A steel trough beside a floor rail holds the drag chain that feeds a travelling machine. Two brackets, 620 mm apart, carry the trough from the rail; we need 120 a year. The rail is a 60 mm square tube with 8 mm corners, and its underside is 30 mm above the floor. The trough is 120 mm wide, its underside is 48 mm above the floor, and its far edge is 460 mm from the rail's outer face. Trough, chain and cables load each bracket with about 60 N. Nobody steps on it, as the area is fenced.

This is a short cantilever with little height to spare, so I use a plain length of 50 x 10 mm flat bar in S235, sawn to 460 mm and welded at both places. It needs no holes.

The bar lies flat under the trough and supports its full width. Its top is at 48 mm and its underside at 38 mm, exactly where the rail's corner radius ends, so the whole end butts against flat wall.

The load acts 400 mm out: 60 N × 0.4 m = 24 N m. On a section modulus of 833 mm³ that is 29 MPa, and the bar sags about 1.5 mm. A person's weight would bend it, which the fence has to prevent. The end edges are broken by 0.3 mm.

CAD program (FreeCAD, mm):

```python
"""Trough bracket, drawn standing on its end: z runs along the bar, from the trough's far edge (z = 0) to the rail's outer face; x runs along the rail, and y is the bar's thickness."""

import FreeCAD as App
import Part
from FreeCAD import Vector

RAIL_TUBE = (60, 60, 5, 8)
EDGE_BREAK = 0.3  # on the edges of both sawn ends
RAIL_Y = 1000
SPREADER_Y = (-2030, -1430, 1430, 2030)
SUPPLY_Y = SPREADER_Y[1]
TROUGH = (120, 40, 6)
BRACKET = (50, 10)


def flat_bar(w, h, length):
    bar = Part.makeBox(w, h, length, Vector(-w / 2, -h / 2, 0))
    ends = [e for e in bar.Edges if abs(e.CenterOfMass.z - length / 2) > length / 4]
    return bar.makeChamfer(EDGE_BREAK, ends)


BRACKET_L = TROUGH[0] / 2 - SUPPLY_Y - RAIL_Y - RAIL_TUBE[0] / 2

result = flat_bar(*BRACKET, BRACKET_L)
Part.show(result)
```
